A shock absorber with an M12×1 thread is turned to set a slide's end position, then locked from the side by an M4 set screw. A pad between them must save the thread, which is turned again at every new setting.

The hole for it is square to the absorber's axis. From that axis outward:
- 6.0 to 10.2 mm: 2.7 mm across
- 10.2 to 11.8 mm: 3.3 mm across
- 11.8 to 24.8 mm: M4 thread

The set screw is 8 mm long with a flat point, tightened to 0.8 N m, and must end inside the hole. The pad drops in from outside. It must not fall through when the absorber is taken out, and must still clamp after its tip has worn by half a millimetre. 1,500 a year.

Something has to take the marks of clamping, and it should be the cheap part. The pad is therefore 6061-T6, softer than the steel thread, turned and parted from bar.

It has a neck of 2.6 mm for the narrow hole and a head of 3.2 mm that cannot pass it. The neck is 5 mm long. With its tip on the thread, the head stands 0.8 mm above the step: enough for the wear asked, while the step still catches the pad when the absorber is out.

The screw gives about 0.8 / (0.2 × 0.004) = 1,000 N. Over the tip's 2.4 mm face that is 220 MPa, just under the alloy's yield. On the thread's crests it is more, so the tip takes their print and grips.

A head 3.5 mm long makes the pad 8.5 mm in all. It lifts the set screw into its thread and leaves the screw's outer end 2.3 mm below the surface.

The part in OpenSCAD (millimetres):

```openscad
// Clamp pad. Its tip lies at z = 0, which is 6 mm from the absorber's axis when clamped; z runs outward.

$fn = 96;

PAD_D = 2.6;
PAD_L = 8.5;
PAD_HEAD_D = 3.2;
PAD_HEAD_L = 3.5;

// (radius, z) corners, revolved about z.
module pad() {
    r = PAD_D / 2;
    head = PAD_HEAD_D / 2;
    neck = PAD_L - PAD_HEAD_L;

    rotate_extrude()
        polygon([
            [0, 0],
            [r - 0.1, 0],
            [r, 0.1],
            [r, neck],
            [head, neck],
            [head, PAD_L],
            [0, PAD_L]
        ]);
}

pad();
```
